- One of five beams that span a cutting table, carry its flat bed and hold the two side rails apart.
- Datum: the middle of the top face.
- Ends: steel tabs, 60 mm high, are welded on; their inner faces are 1,246 mm apart.
- Bed: lies on top, with M6 threads 608 mm either side of the middle. The bolts go in from below.
- Motor plate, on one of the five only: two M5 bolts at mid-length through a side face, 15 and 45 mm below the top, put in from the opposite side.
- Underside: M5 threads 400 mm either side of the middle, for cable trunking and control box.
- Load: 500 N at mid-span from a leaning person.
- Up to 75 mm of depth is free under the bed.
- 600 a year.

Mild steel box tube, 40 x 60 x 2.5 mm, is sawn to 1,246 mm and stood on edge. Its second moment is about 220,000 mm⁴, so 500 N at mid-span gives 0.4 mm of sag, and about 24 MPa where the motor plate's holes weaken it. It also welds directly to the tabs.

Bolts through both walls would squeeze the tube. Instead each bolt clamps one wall only: a 7.5 mm hole takes the M6 bed bolt, a 6 mm hole the M5, and a 13 mm hole in the far wall lets head and driver through. The head then bears inside the tube.

Two 7 mm holes in the underside take M5 blind rivet nuts. All holes are drilled in a jig, and all five members get the same set although only one carries the motor plate, so any member fits any place.

CAD program (CadQuery, mm):

```python
"""Cross member, along x. The origin is the middle of the tube, 30 below the brief's datum; z points up."""

import cadquery as cq

BACK = (0, 1, 0)
FRONT = (0, -1, 0)
UP = (0, 0, 1)
DOWN = (0, 0, -1)


class Holes:
    """Like holes, from their mouths along one direction."""

    def __init__(self, points, along, d, depth):
        self.points = points
        self.along = along
        self.d = d
        self.depth = depth


def row(count, pitch, middle=0):
    return [middle + (k - (count - 1) / 2) * pitch for k in range(count)]


def grid(xs, ys, zs):
    return [(x, y, z) for x in xs for y in ys for z in zs]


TABLE_Z = 850
TUBE_WALL = 2.5
TUBE_R = 5
RAIL_X = 630
MAT_T = 3
DECK_T = 4
CHAMBER_H = 20
FLOOR_T = 2
DECK_Z = TABLE_Z - MAT_T - DECK_T
CHAMBER_Z = DECK_Z - CHAMBER_H
BED_Z = CHAMBER_Z - FLOOR_T
CROSS_W = 40
CROSS_H = 60
TAB_T = 7
ACCESS_D = 13  # lets screw and driver through a tube's far wall
CROSS_L, CROSS_Z = 2 * (RAIL_X - TAB_T), BED_Z - CROSS_H / 2
BED_BOLT_X = 608
HANGER_X = 400
MOTOR_PLATE_BOLTS = row(2, 30, CROSS_Z)
CROSS_BED_HOLES = Holes(grid(row(2, 2 * BED_BOLT_X), [0], [CROSS_H / 2]), DOWN, 7.5, TUBE_WALL)
CROSS_PLATE_HOLES = Holes(grid([0], [CROSS_W / 2], [z - CROSS_Z for z in MOTOR_PLATE_BOLTS]), FRONT, 6, TUBE_WALL)
BED_ACCESS = Holes([(x, y, -z) for x, y, z in CROSS_BED_HOLES.points], UP, ACCESS_D, TUBE_WALL)
PLATE_ACCESS = Holes([(x, -y, z) for x, y, z in CROSS_PLATE_HOLES.points], BACK, ACCESS_D, TUBE_WALL)
RIVET_NUT_HOLES = Holes(grid(row(2, 2 * HANGER_X), [0], [-CROSS_H / 2]), UP, 7, TUBE_WALL)
CROSS_HOLES = [CROSS_BED_HOLES, BED_ACCESS, CROSS_PLATE_HOLES, PLATE_ACCESS, RIVET_NUT_HOLES]


def drill(body, *groups):
    for holes in groups:
        for point in holes.points:
            mouth = cq.Plane(origin=point, normal=holes.along)
            body = body.cut(cq.Workplane(mouth).circle(holes.d / 2).extrude(holes.depth))
    return body


w = CROSS_W
h = CROSS_H
length = CROSS_L
wall = TUBE_WALL
r = TUBE_R

bore = cq.Workplane().box(length, w - 2 * wall, h - 2 * wall).edges("|X").fillet(r - wall)
tube = cq.Workplane().box(length, w, h).edges("|X").fillet(r).cut(bore)

result = drill(tube, *CROSS_HOLES)
```
